- Carries a robot's nodding head and its worm drive on top of the neck tube.
- Datum: where the nod axis (x) crosses the neck axis (z); y rearward.
- Neck tube: 38 mm end at z −49, four M3 screws, 19 × 24.5 mm. A neck cover's flange meets the underside at z −51; three 2.9 mm screws hold it through the floor, at (±27, −21) and (−28, 26).
- Nod bearings: flanged, 8 × 22 × 7, flange inner faces at x ±46.1.
- The pin comes with a 53 mm worm wheel already on it. Near the bearings it is 10 mm thick. It must go in from above.
- Worm: upright at y 33.1, lower bearing 6 × 15 × 5 from z −47 to −42. The upper one sits in a bridge on top, at z 19.
- Motor: 28 mm, axis at (23.1, 26.6), front face at z −46.
- Stops: 4 mm dowels on the head's arms, 20 mm from the nod axis, reach in to x ±41.6. Travel is 25° up, 15° down. At 0° the dowels stand ahead of the nod axis, 5° below level.
- A leaning hand puts 16.5 N m on the stops.
- Covers leave a ball of 81 mm radius. Each has two M3 screws at x ±42: the front one's at z −25, the rear one's at z −7.
- Angle reader: inside the wall at x −38, two M3 screws at y 19, z ±6. Its lead passes the floor at (−30, 10) in a 10 mm bush.
- Gear guard: on the front, two M3 screws at x ±42, z 11.

Worm and wheel mesh properly only if their bearings keep 33.1 mm between the axes. I therefore put the nod seats and the worm's lower seat in one block of 6061-T6, milled from solid. A casting would need the same machining, and 1,000 a year do not pay for its tool.

It is a U, 92 × 76 × 70 mm, with 8 mm walls and a 9 mm floor. The two 22 mm nod seats are bored in line.

The pin passes 11 mm slots that open upward just ahead of the nod axis. It is lowered there, clear of the worm, moved back 5.5 mm, and then caught by its bearings.

Arc slots 4.5 mm wide take the dowels and stop them about 1.5° past the travel. If one dowel took the whole 825 N, it would press on 4 × 4 mm with 52 MPa.

Two dowel holes place the bridge. The lower rear edge is cut back 4 mm, because a sharp corner would stand 82.7 mm from the centre and foul the cover.

CAD program (CadQuery, mm):

```python
"""Pitch yoke. Heights count from the ground under the robot: the nod axis, z 0 in the brief, lies at z 995 here."""

import math
import cadquery as cq

NECK_TOP = 944
HEAD_TILT = 15
TUBE_D = 38
TUBE_BOLTS = (19, 24.5)
PITCH_Z, PITCH_RANGE, PITCH_STOP_R = 995, (-25, 15), 20
WORM_Y = 33.1
PITCH_MOTOR = (23.1, 26.6)  # 24 from the worm
YOKE_IN, YOKE_OUT, YOKE_Y, YOKE_FLOOR, YOKE_TOP = 38, 46, (-30, 46), NECK_TOP + 9, 1014
WORM_BEARING, PITCH_BEARING = (6, 15, 5), (8, 22, 7)  # 696 and F608
WORM_BRIDGE_BOLTS = [(x, y) for x in (-42, 42) for y in (26, 40)]
SLEEVE_BOSSES = [(-27, -21), (27, -21), (-28, 26)]
SLIP, LEAD_IN = 0.02, 0.5  # the play of an outer ring that slides into its seat, and the chamfer at a seat's mouth
BRIDGE_DOWELS = [(-42, 33), (42, 33)]
PIN_DROP = 5.5
PITCH_READER = (19, 6)
READER_WAY = ((-30, 10), 10)
GUARD_BOLT_Z = 1006
HOOD_BOLT_X = 42
HOODS = {-1: (85, PITCH_Z - 15, PITCH_Z - 25), 1: (83.5, PITCH_Z + 3, PITCH_Z - 7)}  # throat and nape: radius, top, and the height of the screws
YOKE_REBATE = 4
PITCH_STOP_ANGLE, PITCH_OVERRUN = 20, 0.8  # below the arm's middle line; and how much longer each end of its slot is than the range


def bar(x, y, z):
    """A block between the given pairs of coordinates."""
    return cq.Workplane(origin=(min(x), min(y), min(z))).box(abs(x[1] - x[0]), abs(y[1] - y[0]), abs(z[1] - z[0]), centered=False)


def pairs(points):
    return [(s * x, *rest) for x, *rest in points for s in (-1, 1)]


def hood_bolts(side):
    return pairs([(HOOD_BOLT_X, YOKE_Y[side > 0], HOODS[side][2])])


MOTOR_PCD, MOTOR_BOSS = 22, 16  # the face of a 28 mm gear motor
GUARD_BOLTS = pairs([(HOOD_BOLT_X, YOKE_Y[0], GUARD_BOLT_Z)])


def turned(*profile):
    """A solid of revolution about z through (diameter, height) corners."""
    return cq.Workplane("XZ").polyline([(d / 2, z) for d, z in profile]).close().revolve(360, (0, 0, 0), (0, 1, 0)).val()


def tapped(at, way, d, depth, pitch):
    """A blind tapped hole, drilled three pitches deeper, to the drill's point."""
    core = d - pitch
    hole = turned((0, 0), (d, 0), (d, depth), (core, depth), (core, depth + 3 * pitch), (0, depth + 3 * pitch + 0.3 * core))
    return hole.moved(cq.Plane(at, normal=way).location)


def bore_seat(at, way, d, depth):
    """A bore with a chamfer at its mouth."""
    seat = turned((0, 0), (d + 2 * LEAD_IN, 0), (d, LEAD_IN), (d, depth), (0, depth))
    return seat.moved(cq.Plane(at, normal=way).location)


def on_stop(r, angle):
    """A point around the nod axis, in the YZ plane."""
    t = math.radians(angle)
    return (r * math.cos(t), PITCH_Z + r * math.sin(t))


TUBE_TOP = NECK_TOP + 2
PITCH_SEAT, WORM_BEARING_SEAT = PITCH_BEARING[1] + SLIP, (WORM_BEARING[1] + SLIP / 2, WORM_BEARING[2])
MOTOR_FACE = NECK_TOP + 5
READER_HOLES = [(PITCH_READER[0], PITCH_Z + s * PITCH_READER[1]) for s in (-1, 1)]
STOP_SLOT = (180 + PITCH_STOP_ANGLE - HEAD_TILT + PITCH_RANGE[0] - PITCH_OVERRUN, PITCH_RANGE[1] - PITCH_RANGE[0] + 2 * PITCH_OVERRUN, 4.5)  # start, sweep and width
DOWEL_D, DOWEL_DEEP = 3, 6

yoke = bar((-YOKE_OUT, YOKE_OUT), YOKE_Y, (NECK_TOP, YOKE_TOP))
yoke = yoke.cut(bar((-YOKE_IN, YOKE_IN), YOKE_Y, (YOKE_FLOOR, YOKE_TOP)))

# the arms
for s in (-1, 1):
    yoke = yoke.cut(bore_seat((s * YOKE_OUT, 0, PITCH_Z), (-s, 0, 0), PITCH_SEAT, YOKE_OUT - YOKE_IN))

pin_way = (
    cq.Workplane("YZ")
    .moveTo(-PIN_DROP, (PITCH_Z + YOKE_TOP) / 2)
    .rect(2 * PIN_DROP, YOKE_TOP - PITCH_Z)
    .extrude(YOKE_OUT, both=True)
)
yoke = yoke.cut(pin_way)  # the pin is lowered through here, with its wheel on

start, sweep, width = STOP_SLOT
middle, end = start + sweep / 2, start + sweep
inner, outer = PITCH_STOP_R - width / 2, PITCH_STOP_R + width / 2
stop_slot = (
    cq.Workplane("YZ")
    .moveTo(*on_stop(inner, start))
    .threePointArc(on_stop(inner, middle), on_stop(inner, end))
    .tangentArcPoint(on_stop(outer, end), relative=False)
    .threePointArc(on_stop(outer, middle), on_stop(outer, start))
    .tangentArcPoint(on_stop(inner, start), relative=False)
    .close()
    .extrude(YOKE_OUT, both=True)
)
yoke = yoke.cut(stop_slot)
yoke = yoke.cut(cq.Workplane("YZ", origin=(-YOKE_OUT, 0, 0)).pushPoints(READER_HOLES).circle(3.4 / 2).extrude(10))

# the floor
floor = cq.Workplane("XY", origin=(0, 0, NECK_TOP))
motor = cq.Workplane("XY", origin=(*PITCH_MOTOR, NECK_TOP))
thickness = YOKE_FLOOR - NECK_TOP
yoke = (
    yoke.cut(floor.rarray(*TUBE_BOLTS, 2, 2).circle(3.4 / 2).extrude(thickness))
    .cut(motor.polarArray(MOTOR_PCD / 2, 45, 360, 4).circle(3.4 / 2).extrude(thickness))
    .cut(floor.pushPoints(SLEEVE_BOSSES).circle(3.4 / 2).extrude(thickness))
    .cut(motor.circle((MOTOR_BOSS + 0.1) / 2).extrude(thickness))
    .cut(floor.pushPoints([(0, WORM_Y)]).circle(11 / 2).extrude(thickness))
    .cut(floor.pushPoints([READER_WAY[0]]).circle(READER_WAY[1] / 2).extrude(thickness))
    .cut(bore_seat((0, 0, NECK_TOP), (0, 0, 1), TUBE_D + 0.05, TUBE_TOP - NECK_TOP))
    .cut(motor.circle(29 / 2).extrude(MOTOR_FACE - NECK_TOP))
    .cut(bore_seat((0, WORM_Y, YOKE_FLOOR), (0, 0, -1), *WORM_BEARING_SEAT))
)

# screws and dowels
for x, y in WORM_BRIDGE_BOLTS:
    yoke = yoke.cut(tapped((x, y, YOKE_TOP), (0, 0, -1), 3, 9, 0.5))

dowel_hole = turned((0, 0), (DOWEL_D - 0.02, 0), (DOWEL_D - 0.02, -DOWEL_DEEP), (2.8, -DOWEL_DEEP), (2.8, -DOWEL_DEEP - 1), (0, -DOWEL_DEEP - 1.8))
for x, y in BRIDGE_DOWELS:
    yoke = yoke.cut(dowel_hole.moved(cq.Location((x, y, YOKE_TOP))))

for side in HOODS:
    for at in hood_bolts(side):
        yoke = yoke.cut(tapped(at, (0, -side, 0), 3, 8, 0.5))
for at in GUARD_BOLTS:
    yoke = yoke.cut(tapped(at, (0, 1, 0), 3, 5, 0.5))

yoke = yoke.cut(bar((-YOKE_OUT, YOKE_OUT), (YOKE_Y[1] - YOKE_REBATE, YOKE_Y[1]), (NECK_TOP, NECK_TOP + YOKE_REBATE)))  # clears the hood

result = yoke
```
